We need the two upright walls that stiffen a pallet truck's drive frame, 400 a year. Datum: floor z = 0, fork heels y = 0, the truck's middle x = 0, front toward -y.

One wall stands at x = 202 to 210, the other at x = -210 to -202, each on a base plate (top z = 122) and on a lever lug. The lug's top runs from y = -255 to -215 at z = 192, and its front flank falls to y = -271 at the base. Behind is a bulkhead, front face y = -100, open below z = 275. Above is the battery deck, underside z = 650.

At the start of a lift with full load the bulkhead pushes each wall down with 12.5 kN, while the lug pulls up with 11 kN. The drive unit hangs from ledges on the inner face at z = 353, y = -332 to -120.

A 16 mm oil fitting crosses at y = -124, z = 436, an oil line at y = -162, z = 400, and cables between z = 395 and 445. A cable clip needs an M5 thread at y = -206, z = 560.

The wall has to tie a downward push at the bulkhead to an upward pull at the lug, so it is a shear plate. I cut it from 8 mm S235 by laser and weld it in; the M5 thread gives the clip its hold without a nut.

The lower edge follows the lug's front flank and top, so the lug is welded along both. From there it slopes up to z = 280 at the bulkhead, 5 mm above the opening. The top edge carries the deck from y = -325 back, and the front corner is cut off below it.

One window, 88 x 150 mm with R10 corners, passes the fitting, the oil line and the cables. It runs from z = 380 to 530. Beside it, 111 mm of plate remains below and 120 mm above, so 12.5 kN makes only 12,500/(231 x 8) = 7 MPa of shear.

Both walls are cut alike, clip thread included, so the shop keeps one part.

CAD program (CadQuery, mm):

```python
"""Web. It stands on the lever lug, between the lever's two plates. Here x = 0 is the middle of its thickness; y and z are the truck's."""

import cadquery as cq

WALL_Y = -100
WALL_ARCH = (300, 275)  # half width and height of the opening for the levers
BASE_Z1 = 122
WEB_T = 8
WEB_FRONT = -345
LUG_FOOT = 36
LUG_TOP = (20, 27)
CLIP_AT, CLIP_EAR = (-189, 560), 17  # the steered motor's cable is held on the left web
DECK_Z = 650
DECK_FRONT = -335
LEVER_PIVOT = (-235, 165)


def window(x0, y0, x1, y1, r):
    """A cutter for an opening with rounded corners, through the web."""
    return (
        cq.Workplane("YZ")
        .center((x0 + x1) / 2, (y0 + y1) / 2)
        .rect(x1 - x0, y1 - y0)
        .extrude(WEB_T, both=True)
        .edges("|X")
        .fillet(r)
    )


y, top = LEVER_PIVOT[0], LEVER_PIVOT[1] + LUG_TOP[1]
web = (
    cq.Workplane("YZ")
    .polyline(
        [
            (WEB_FRONT, BASE_Z1),
            (y - LUG_FOOT, BASE_Z1),
            (y - LUG_TOP[0], top),
            (y + LUG_FOOT, top),
            (WALL_Y, WALL_ARCH[1] + 5),
            (WALL_Y, DECK_Z),
            (DECK_FRONT + 10, DECK_Z),
            (WEB_FRONT, DECK_Z - 80),
        ]
    )
    .close()
    .moveTo(CLIP_AT[0] - CLIP_EAR, CLIP_AT[1])
    .circle(5 / 2)
    .extrude(WEB_T / 2, both=True)
    .cut(window(-200, 380, WALL_Y - 12, 530, 10))
)

result = web
```
